In the front of a crawler's side beam, a folded channel open below, the idler's yoke slides on guide bars. Two of these parts, one on each side of the front roller, support the lower bars and hold the channel's walls apart.

From the beam's middle plane and the ground:

- Walls: 204.1 mm apart inside, lower edges at 85 mm.
- Lower guide bars: 22.2 mm wide, lying on each wall, undersides at 214.2 mm.
- Above: a spring of 127 mm diameter with its axis at 257 mm, and a sliding plate whose lower edge is at 199 mm out to 52 mm each side.
- Below: the lifted track's rubber reaches 90 mm height, and its guide horns reach 118 mm within 42 mm of the middle.
- Load: a skid puts 11 kN sideways on the roller's axis, at 122 mm height, shared by the pair.

600 a year; mud and grit.

This is a tie between two walls, squeezed between the track below and the spring above. Laser-cut S355 suits it, because the outline does all the work. The plate is 9.53 mm thick and fills the full 204.1 mm between the walls.

Its upper edge has a level ledge at each wall, as wide as a guide bar, at 214.2 mm. Between them it dips to 172 mm. That leaves 17 mm to the spring and about 4 mm to the sliding plate's corners. The dip has 30 mm radii.

The lower edge is arched to 135 mm, 17 mm above the horns at their highest.

The neck between dip and arch is 37 mm high and is the weakest section. Half the skid, 5.5 kN, acts 31.5 mm below its middle: 173 Nm / 2,174 mm³ = 80 MPa, plus 16 MPa direct. Peaks at the weld ends remain to be measured.

CAD program (build123d, mm):

```python
"""Cradle plate. One each side of the front roller. They carry the lower guide bars, space the walls, and keep the channel square. x runs across from the beam's middle plane, y up from the ground, z through the plate"""

import math
from build123d import *

LUG_TOP = 31
IDLER_CORD_R = 226
IDLER_Z = LUG_TOP + IDLER_CORD_R
THIN = 7.94
BEAM_W = 220
BEAM_BOTTOM = 85
BEAM_INSIDE = BEAM_W - 2 * THIN
ARCH_Z, ARCH_TOP_W, ARCH_W, RELIEF_Z, RELIEF_W = 135, 80, 96, 100, 180
CRADLE_T = 9.53
CRADLE_DIP_Z = 172
CRADLE_DIP_W = 40
YOKE_ARM_H = 57.15
GUIDE_W = 22.225
GUIDE_H = 12.7
GUIDE_PLAY = 1.5
GUIDE_Z = (YOKE_ARM_H + GUIDE_H) / 2 + GUIDE_PLAY


def both_sides(points):
    """A half outline, completed across its first axis' zero."""
    return [*points, *((-a, b) for a, b in reversed(points))]


def corners_at(sketch, points):
    return [v for v in sketch.vertices() if any(math.dist((v.X, v.Y), p) < 0.01 for p in points)]


def track_arch():
    """The way of the track's lower run through a plate across the channel, as (x, y)"""
    half = [(RELIEF_W / 2, RELIEF_Z), (ARCH_W / 2, RELIEF_Z), (ARCH_TOP_W / 2, ARCH_Z)]
    with BuildSketch() as arch:
        Polygon(*both_sides([(BEAM_INSIDE / 2, 0), (BEAM_INSIDE / 2, BEAM_BOTTOM), *half]), align=None)
        fillet(corners_at(arch, both_sides(half)), 10)
    return arch.sketch


top, half = IDLER_Z - GUIDE_Z - GUIDE_H / 2, BEAM_INSIDE / 2
dip = [(half - GUIDE_W, top), (CRADLE_DIP_W / 2, CRADLE_DIP_Z)]
with BuildPart() as plate:
    with BuildSketch() as outline:
        Polygon(*both_sides([(half, RELIEF_Z + 1), (half, top), *dip]), align=None)
        fillet(corners_at(outline, both_sides(dip[1:])), 30)
        add(track_arch(), mode=Mode.SUBTRACT)
    extrude(amount=CRADLE_T)

result = plate.part
```
